This shaft carries one driven wheel of a robot that runs on overhead lines. Distances count from the wheel hub's inner face, inboard positive.

- Hub: bore 15.02, from -12 to 0, keyway 5 wide and 2.3 deep for a 5 × 5 × 10 key centred at -5.5. It must be held axially; beyond it a space 30 across and 5.2 deep is free.
- Rotary seal for a 20 mm surface, from 0.6 to 5.6.
- Two 15 × 32 × 9 ball bearings, from 6 to 15 and 17.5 to 26.5, with a loose spacer between.
- Gearmotor face at 30.3. Its 8 mm shaft reaches 15 outboard, with a flat 7 across over the last 12. It may pass torque only.
- A fixed plate begins at 29.2; up to there a 28 mm bore is free round the shaft.
- Load: 365 N radial at -5, and 5 N·m peak.
- Outdoors, wet, -10 to +60 °C.
- 300 a year.

Water reaches the hub end, so I turn the shaft from stainless 303, which also machines well. A 20 mm collar from 0 to 6 does three jobs: the hub seats on one side, the first bearing on the other, and the seal runs on its rim.

The bearing seats are 15.01 for a light interference. A circlip groove, 14.3 × 1.1, starts at 26.5 and holds both bearings. The outer end stops 0.3 short of the hub's face, so an M6 end screw and washer clamp the hub and not the shaft.

At the first bearing's centre the bending is 365 N × 15.5 mm = 5.7 N·m, or 17 MPa in solid 15 mm. The motor bore's 9 mm relief ends 0.2 mm from there; inside it the stress is still only 20 MPa.

The motor bore is a D, 8.04 with 7.04 across the flat, broached into a 9 mm relief. Its mouth is opened to 8.2, because the motor shaft is round there. At 5 N·m the key carries 667 N on about 5 × 2 mm of hub, 67 MPa.

CAD program (FreeCAD, mm):

```python
"""Wheel shaft. Keyed for the hub; the collar runs in the seal; the D bore takes the gearmotor's shaft.

Z points inboard, and the hub's inner face, from which the brief counts, lies at z = 5.
"""

import FreeCAD as App
import Part
from FreeCAD import Vector

LEAD = 0.5  # lead-in chamfer of seats and pilots
PLAY = 0.04
SNUG = 0.01
PITCH = {2: 0.4, 3: 0.5, 4: 0.7, 5: 0.8, 6: 1, 8: 1, 10: 0.75, 12: 1.5, 16: 1.5}  # ISO metric; fine threads from M8 on
HUB_Y = (-7, 5)
SHAFT_D, COLLAR_D, SHAFT_Y = 15, 20, (-6.7, 33.7)
KEY_B = 5
KEY_L = 10
KEY_Y = -0.5
KEY_T1 = 3
CLIP_GROOVE_D = 14.3
CLIP_SLOT = 1.1
WHEEL_BEARING = (15, 32, 9)  # 6002-2RS
BEARING_Y = (11, 22.5)
BEARING_END = BEARING_Y[1] + WHEEL_BEARING[2]
PAD_Y = 29.5
MOTOR_SHAFT_D, MOTOR_SHAFT_L, MOTOR_FLAT, MOTOR_FLAT_L = 8, 15, 7, 12
PLATE_T = 5.8
MOTOR_Y = PAD_Y + PLATE_T
DRIVE_BORE_L, DRIVE_RELIEF = 14.5, (9, 3.5)  # the broach runs out into the relief
ROUND_BORE_Y = MOTOR_Y - MOTOR_SHAFT_L + MOTOR_FLAT_L - 0.4  # where the D of the wheel shaft's bore begins
UP = Vector(0, 0, 1)
DOWN = Vector(0, 0, -1)


def tap_runout(d):
    """How much deeper than its thread a blind hole is drilled."""
    return 2 * PITCH[d]


def drill(body, spot, way, d, depth, kind="drilled", lead=0):
    body = body.cut(Part.makeCylinder(d / 2, depth, spot, way))
    if kind == "tapped":
        body = body.cut(Part.makeCylinder((d - PITCH[d]) / 2, depth + tap_runout(d), spot, way))
    if lead:
        body = body.cut(Part.makeCone(d / 2 + lead, d / 2, lead, spot, way))
    return body


def lathe(points):
    """A body of revolution about Z through (radius, z)."""
    corners = [Vector(x, 0, z) for x, z in points]
    face = Part.Face(Part.makePolygon(corners + corners[:1]))
    return face.revolve(Vector(0, 0, 0), UP, 360)


SHAFT_END_HOLE = (Vector(0, 0, SHAFT_Y[0]), UP, 6, 12, "tapped")


def flatted(d, across, z, length):
    """A round bar with one flat, at +x."""
    bar = Part.makeCylinder(d / 2, length, Vector(0, 0, z))
    return bar.cut(Part.makeBox(d, 2 * d, length + 2, Vector(across - d / 2, -d, z - 1)))


r, seat, clip = SHAFT_D / 2, (WHEEL_BEARING[0] + SNUG) / 2, BEARING_END
shaft = lathe([
    (0, SHAFT_Y[0]), (r - LEAD, SHAFT_Y[0]), (r, SHAFT_Y[0] + LEAD), (r, HUB_Y[1]),
    (COLLAR_D / 2, HUB_Y[1]), (COLLAR_D / 2, BEARING_Y[0] - LEAD), (COLLAR_D / 2 - LEAD, BEARING_Y[0]),
    (seat, BEARING_Y[0]), (seat, clip), (CLIP_GROOVE_D / 2, clip), (CLIP_GROOVE_D / 2, clip + CLIP_SLOT),
    (seat, clip + CLIP_SLOT), (seat, SHAFT_Y[1] - 0.3), (seat - 0.3, SHAFT_Y[1]), (0, SHAFT_Y[1]),
])
shaft = drill(shaft, *SHAFT_END_HOLE)
# motor shaft
shaft = drill(shaft, Vector(0, 0, SHAFT_Y[1]), DOWN, MOTOR_SHAFT_D + 0.2, SHAFT_Y[1] - ROUND_BORE_Y, lead=0.3)
# relief
shaft = drill(shaft, Vector(0, 0, SHAFT_Y[1] - DRIVE_BORE_L), DOWN, *DRIVE_RELIEF)
shaft = shaft.cut(flatted(MOTOR_SHAFT_D + PLAY, MOTOR_FLAT + PLAY, SHAFT_Y[1] - DRIVE_BORE_L, DRIVE_BORE_L))

# keyway, cut from its floor out past the shaft's surface
x, b = r - KEY_T1, KEY_B / 2
z0, z1 = KEY_Y - KEY_L / 2 + b, KEY_Y + KEY_L / 2 - b
slot = Part.Wire([
    Part.LineSegment(Vector(x, b, z0), Vector(x, b, z1)).toShape(),
    Part.Arc(Vector(x, b, z1), Vector(x, 0, z1 + b), Vector(x, -b, z1)).toShape(),
    Part.LineSegment(Vector(x, -b, z1), Vector(x, -b, z0)).toShape(),
    Part.Arc(Vector(x, -b, z0), Vector(x, 0, z0 - b), Vector(x, b, z0)).toShape(),
])
shaft = shaft.cut(Part.Face(slot).extrude(Vector(KEY_T1 + 1, 0, 0)))

result = shaft.removeSplitter()
Part.show(result)
```
